The tube of a hydraulic cylinder that locks a grab shut, 80 a year. Measure from its lower end.
- Bore 180 mm. The piston is 100 mm long, starts 55 mm up and travels 1,386 mm.
- Keep at least 50 mm between piston and gland at full travel. The gland enters 60 mm into the top and is centred by the bore.
- Oil above the piston is at 216 bar in normal work and 350 bar at most; below it is tank oil.
- A foot plate is held to the lower end by six M8 screws on a 200 mm circle.
- Steel mounting flanges are fixed round the outside.
- It stands between plates 310 mm apart.
- Polyurethane seals must go in from the top undamaged.

Adding up the stack gives the length: 55 + 100 + 1,386 + 60 mm, plus 69 mm left above the piston, makes 1,670 mm.

A 219 mm outside diameter gives a 19.5 mm wall. At 350 bar the hoop stress at the bore is 35 x (109.5² + 90²) / (109.5² - 90²) = 181 MPa, about half the yield of S355, which also takes the flange welds. The wall has room for the M8 threads at the foot, with 6 mm left inside them; that end sees only tank oil.

I start from drawn tube, sawn to length. The flanges' welds would distort a finished bore, so it is honed after they are on, from both ends because of its length. The mouth opens to 186 mm at 30 degrees, so the seals slide in without meeting an edge.

The part in CadQuery (millimetres):

```python
"""Barrel."""

import math
import cadquery as cq

BORE = 180
BARREL_D = 219
BARREL_Z = 2130
BARREL_TOP = 3800
BARREL_MOUTH = 186
LEAD_ANGLE = 30
FOOT_SCREWS = 6
FOOT_SCREW_PCD = 200


def turned(*points):
    """A turned piece from its section's (diameter, z)."""
    return (
        cq.Workplane("XZ")
        .polyline([(d / 2, z) for d, z in points])
        .close()
        .revolve(360, (0, 0), (0, 1))
    )


BARREL_L = BARREL_TOP - BARREL_Z
FOOT_TAP = (28, 21)


def lead_length(d, mouth):
    return abs(mouth - d) / 2 / math.tan(math.radians(LEAD_ANGLE))


# Honed from both ends, since no spindle reaches right through
barrel = turned(
    (BORE, 0),
    (BARREL_D, 0),
    (BARREL_D, BARREL_L),
    (BARREL_MOUTH, BARREL_L),
    (BORE, BARREL_L - lead_length(BORE, BARREL_MOUTH)),
)

# A blind hole; depth runs to the drill's tip
drill_tip = 6.8 / 2 / math.tan(math.radians(118 / 2))
foot_hole = turned(
    (0, 0),
    (8, 0),
    (8, FOOT_TAP[1]),
    (6.8, FOOT_TAP[1]),
    (6.8, FOOT_TAP[0] - drill_tip),
    (0, FOOT_TAP[0]),
).val()

foot_holes = (
    cq.Workplane("XY")
    .polarArray(FOOT_SCREW_PCD / 2, 180 / FOOT_SCREWS, 360, FOOT_SCREWS)
    .eachpoint(lambda loc: foot_hole.moved(loc), True)
)

result = barrel.cut(foot_holes)
```
